- Six of these stand between the two discs of a small pump impeller and throw coolant outward. Each pump has three impellers.
- Discs: both 64 mm across, stainless sheet, flat and parallel, 3 mm apart. The lower one is flat only from 16.2 mm radius outward, where its eye's bend ends.
- Flow: the vane must meet the liquid near 17.5 mm radius and release it near 31 mm, at 26 degrees to the circumference at both ends, sloping back against the rotation.
- Nothing may stand out past the discs' rims.
- Speed: 3,420 rpm. The pump's full torque of 0.70 N m is shared by all 18 vanes.
- Filtered emulsion at 5 to 60 °C.
- 144,000 a year, set in a fixture by one operator.

144,000 vanes a year call for the simplest piece that gives the right angles. This one is blanked from 0.8 mm 304 strip and curved, and it can be welded to stainless discs.

- **Curve:** one arc of 27 mm radius, with its centre 13.5 mm from the impeller's axis, makes 26 degrees at both 17.5 and 31 mm. It runs through 60 degrees, so no second radius is needed.
- **Ends:** a straight tail of 1 mm continues the arc at each end. With the tails the vane still stays on the flat of the lower disc and about 0.2 mm inside the rims.
- **Height:** 3 mm, the distance between the discs, so both edges touch for welding.
- **Load:** 0.70 / 18 = 0.039 N m a vane, or 0.039 / 0.024 = 1.6 N at its middle radius. Thin sheet carries that easily and blocks little of the passage.
- **Symmetry:** turned upside down the vane is the same, so it can't be put in the fixture wrong way up.

The model, in OpenSCAD:

```openscad
// Impeller vane. The origin is the centre of the vane's arc, 13.5 mm from the impeller's axis.

$fn = 360;

VANE_T = 0.8;
VANE_H = 3;
TAIL = 1;
VANE_ARC = [27, 13.5, 17.5, 31];  // radius, its centre from the axis, inner and outer end: 26 degrees in and out

// Where a vane meets radius r from the axis, on its own circle, in whole degrees.
function vane_angle(radius, offset, r) =
    round(acos((r * r - radius * radius - offset * offset) / (-2 * radius * offset)));

radius = VANE_ARC[0];
t = VANE_T;
height = VANE_H;
angle = vane_angle(radius, VANE_ARC[1], VANE_ARC[3]) - vane_angle(radius, VANE_ARC[1], VANE_ARC[2]);

// One face of the sheet: an arc of radius r with a straight tail at each end.
function face_line(r, steps = ceil($fn * angle / 360)) = [
    [r, -TAIL],
    for (i = [0 : steps]) r * [cos(angle * i / steps), sin(angle * i / steps)],
    r * [cos(angle), sin(angle)] + TAIL * [-sin(angle), cos(angle)]
];

function reversed(points) = [for (i = [len(points) - 1 : -1 : 0]) points[i]];

// Section of the sheet, t thick along its middle line.
module sheet_section() {
    polygon(concat(face_line(radius + t / 2), reversed(face_line(radius - t / 2))));
}

linear_extrude(height = height)
    sheet_section();
```
